In a flooded underwater motor, this part joins the magnet ring, the shaft and the propeller, and its inner face runs against a plastic bearing flange 11 mm across. Taking that flange's face as datum: the winding ends 2 mm inside it; the magnet ring, 32.8 mm bore and 35 mm outside, ends 3 mm outside it; the propeller hub seats 5 mm outside it, with two M3 screws on a 12 mm radius and a central pocket 12.5 mm wide and 8 mm deep. The shaft is 5 mm with a flat for an M3 set screw. Torque peaks at 0.4 N·m and thrust reaches 33 N either way, at 3,000 rpm in sea water. Make 1,600 a year.

Three things must run true to each other: shaft bore, thrust face and magnet seat. I turn all three in one chucking from 6061 bar and anodise the part.

The magnet ring goes over a 32.72 mm spigot, with 0.04 mm all round for adhesive, and stops on a 35 mm rim 2 mm thick. The bond carries 0.4 N·m/16.4 mm = 24 N over some 250 mm², about 0.1 MPa.

The thrust face stands 0.1 mm off the bearing flange as running play. From there to the propeller's seat the plate is 4.9 mm thick, enough thread for its M3 screws, which carry 0.4/(2 × 0.012) = 17 N each.

Outside, an 11 mm hub 6 mm long reaches into the propeller's pocket. Its 3 mm wall gives the set screw one diameter of thread, and the screw bears on the shaft's flat.

The model, in build123d:

```python
"""Rotor plate. The bearing flange's face lies at z = -29; the winding is toward +z, the propeller toward -z."""

import math
from build123d import *

sin, cos, tan = (lambda a, f=f: f(math.radians(a)) for f in (math.sin, math.cos, math.tan))
CUT = Mode.SUBTRACT
EDGE = 0.4  # chamfer on turned edges
SHAFT_D = 5
ROTOR_D, ROTOR_BORE, PLATE_Z, PLATE_STEP, PLATE_BACK, PLATE_END = 35, 32.8, -29.1, -32, -34, -40
ROTOR_SET_Z = -37
PROP_SCREW_R = 12


def half_section(points):
    """Half of a turned section, from (r, z) points; (r, z, R) is reached by an arc."""
    with BuildSketch(Plane.XZ) as section:
        with BuildLine():
            for a, b in zip(points, [*points[1:], points[0][:2]]):
                RadiusArc(a[:2], b[:2], b[2]) if len(b) > 2 else Line(a[:2], b)
        make_face()
    return section.sketch


def rod(d, z0, z1):
    return Solid.make_cylinder(d / 2, abs(z1 - z0), Plane.XY.offset(min(z0, z1)))


def frame(origin, z_dir, x_dir=None):
    return Plane(origin=origin, x_dir=x_dir, z_dir=z_dir).location


def radial(angle, z, r):
    """On a cylinder about z, looking outward."""
    return frame((r * cos(angle), r * sin(angle), z), (cos(angle), sin(angle), 0), (0, 0, 1))


PLATE_OUTSIDE = [(ROTOR_BORE / 2 - EDGE, PLATE_Z), (ROTOR_BORE / 2 - 0.04, PLATE_Z - EDGE), (ROTOR_BORE / 2 - 0.04, PLATE_STEP), (ROTOR_D / 2, PLATE_STEP),
                 (ROTOR_D / 2, PLATE_BACK), (5.5, PLATE_BACK), (5.5, PLATE_END + EDGE), (5.5 - EDGE, PLATE_END)]

with BuildPart() as plate:
    revolve(half_section([*PLATE_OUTSIDE, (SHAFT_D / 2, PLATE_END), (SHAFT_D / 2, PLATE_Z)]), Axis.Z)
    with PolarLocations(PROP_SCREW_R, 2, 90):
        Hole(1.5)
    add(radial(0, ROTOR_SET_Z, 0) * rod(3, 0, 6), mode=CUT)

result = plate.part
```
